Design the floor of an open welding-wire feeder, the piece to which the rest of its frame is welded. Datum: the middle of the feeder's front edge, at the floor's underside; x to the right, y to the rear.

Two 2 mm side plates stand with their inner faces at x = ±100 and run back to y = 222. They have large windows that start 20 mm up. A front plate's rear face is at y = 4. A 3 mm upright wall stands on the floor at x = 8 to 11, from y = 4 to 407. A 3 mm cross rib, reaching to x = ±96, stands behind it up to y = 410.

Four M6 screws at x = ±75, y = 60 and 360 hold the floor on spacers. The loaded feeder weighs about 25 kg, with the 15 kg spool centred at y = 390. 150 a year, coated after welding.

This is a job for laser-cut and folded 2 mm S235, which welds well to its neighbours and needs no tooling.

The floor is 200 mm wide, to fit between the side plates, with both long edges folded up 20 mm. The flanges give the side plates a face to weld to and end where their windows begin. Behind y = 222 there are no side plates, and there the flanges still stiffen the floor's edges under the spool.

The bends start at x = ±96, so the rib's foot sits on flat sheet. The floor runs from y = 6 to 410: 2 mm clear of the front plate, and flush with the rib's rear face. Four 6.6 mm holes take the mounting screws. There is also a 90 × 34 mm slot centred at x = 52, y = 215.

CAD program (build123d, mm):

```python
"""Feeder tray."""

from math import radians, sin, tan
from typing import NamedTuple
from build123d import *

FEEDER_W = 204
FEEDER_L = 410
FEEDER_T = 2
FEEDER_TRAY = 20
THREADS = {2.5: (0.45, 2.9, 4.5, 5.5), 3: (0.5, 3.4, 5.5, 6.72), 4: (0.7, 4.5, 7, 8.96), 5: (0.8, 5.5, 8.5, 11.2),
           6: (1, 6.6, 10, 13.44), 8: (1.25, 9, 13, 17.92), 16: (1.5, 17, 24, 0), 20: (1.5, 21, 30, 0)}
X, Y, Z = Vector(1, 0, 0), Vector(0, 1, 0), Vector(0, 0, 1)
CUT = Mode.SUBTRACT


def outline(points, plane=Plane.XY, chamfered=False):
    """A face through corner points. A third number rounds that corner; in a turned section it chamfers it, and a negative one rounds it."""
    ends, flat = [], [Vector(*p[:2]) for p in points]
    for k, p in enumerate(flat):
        size = points[k][2] if len(points[k]) > 2 else 0
        a, b = (flat[k - 1] - p).normalized(), (flat[(k + 1) % len(flat)] - p).normalized()
        half = radians(a.get_angle(b)) / 2
        if not size:
            ends.append((p,))
        elif chamfered and size > 0:
            ends.append((p + a * size, p + b * size))
        else:
            back = abs(size) / tan(half)
            ends.append((p + a * back, p + (a + b).normalized() * abs(size) * (1 / sin(half) - 1), p + b * back))
    edges = []
    for corner, following in zip(ends, ends[1:] + ends[:1]):
        if len(corner) > 1:
            edges.append(Edge.make_three_point_arc(*corner) if len(corner) == 3 else Edge.make_line(*corner))
        if (corner[-1] - following[0]).length > 1e-6:
            edges.append(Edge.make_line(corner[-1], following[0]))
    face = Face(Wire(edges))
    return plane * (face if face.normal_at().Z > 0 else -face)


def half_section(points):
    """(radius, z) corners of a turned piece."""
    return outline(points, Plane.XZ, chamfered=True)


def rectangle(x, y, r=0, plane=Plane.XY):
    return outline([(x[0], y[0], r), (x[1], y[0], r), (x[1], y[1], r), (x[0], y[1], r)], plane)


def both(size, middle=0):
    return middle - size / 2, middle + size / 2


def corners(size, z=0, middle=(0, 0)):
    return [Vector(x, y, z) for x in both(size[0], middle[0]) for y in both(size[1], middle[1])]


def drill(holes):
    """Cuts the holes; threads stand at their major diameter."""
    tools = []
    for h in holes:
        r = (h.thread or h.d) / 2
        points = [(0, 1), (r, 1)]
        if h.sink:
            points = [(0, 1), (h.sink / 2 + 1, 1), (r, r - h.sink / 2)]
        if h.bore:
            points = [(0, 1), (h.bore[0] / 2, 1), (h.bore[0] / 2, -h.bore[1]), (r, -h.bore[1])]
        if h.thread and h.blind:
            points += [(r, -h.thread_depth), (h.d / 2, -h.thread_depth)]
        points += [(h.d / 2, -h.depth), (0, -h.depth - 0.3 * h.d)] if h.blind else [(r, -h.depth - 0.8), (0, -h.depth - 0.8)]
        tools.append(Plane(h.at, z_dir=-h.along) * Solid.revolve(half_section(points), 360, Axis.Z))
    add(tools, mode=CUT)


class Sheet(NamedTuple):
    """A sheet metal piece: its flat, and its bends from the outermost in, each as (middle of the line, way to the flange, angle, length)."""

    flat: Sketch
    t: float
    bends: tuple = ()
    holes: tuple = ()  # drilled after bending


def allowance(t, angle=90):
    """Length of a bend in the flat; the inside radius is the thickness."""
    return radians(abs(angle)) * 1.38 * t


def flange(edge, height, t):
    """For a square flange with its outside at edge: where its bend starts, its bend line and its end in the flat."""
    start = edge - 2 * t
    return start, start + allowance(t) / 2, start + allowance(t) + height - 2 * t


def folded(sheet):
    t, solid = sheet.t, Solid.extrude(sheet.flat.face(), Z * sheet.t)
    for at, way, angle, span in sheet.bends:
        wide = allowance(t, angle)
        frame = Plane(Vector(*at) - way * wide / 2, x_dir=way, z_dir=Z).location
        local = frame.inverse() * solid
        beyond = lambda x: Solid.make_box(2000, span + 0.2, 2000, Plane((x, -span / 2 - 0.1, -1000)))
        hinge = Axis((0, 0, 2 * t if angle > 0 else -t), (0, -1 if angle > 0 else 1, 0))
        roots = [f for s in (local & beyond(0)).solids() for f in s.faces() if f.bounding_box().max.X < 1e-4]
        arcs = [Solid.revolve(f, abs(angle), hinge) for f in roots]
        legs = [(Pos(-wide, 0, 0) * s).rotate(hinge, abs(angle)) for s in (local & beyond(wide)).solids()]
        solid = frame * local.cut(beyond(0)).solids()[0].fuse(*arcs, *legs).solid()
    return solid


def feeder_feet(z=0):
    return corners((FEEDER_W - 54, FEEDER_L - 110), z, (0, FEEDER_L / 2 + 5))


def feeder_tray_sheet():
    x0, x1, x2 = flange(FEEDER_W / 2 - FEEDER_T, FEEDER_TRAY, FEEDER_T)
    with BuildSketch() as flat:
        add(rectangle(both(2 * x2), (6, FEEDER_L), 3))
        with Locations(*feeder_feet()):
            Circle(THREADS[6][1] / 2, mode=CUT)
        with Locations((52, 215)):
            SlotOverall(90, 34, rotation=90, mode=CUT)
    return Sheet(flat.sketch, FEEDER_T, [(w * x1 + Y * (FEEDER_L / 2 + 3), w, 90, FEEDER_L - 6) for w in (X, -X)])


sheet = feeder_tray_sheet()

with BuildPart() as piece:
    add(folded(sheet))
    if sheet.holes:
        drill(sheet.holes)

result = piece.part
```
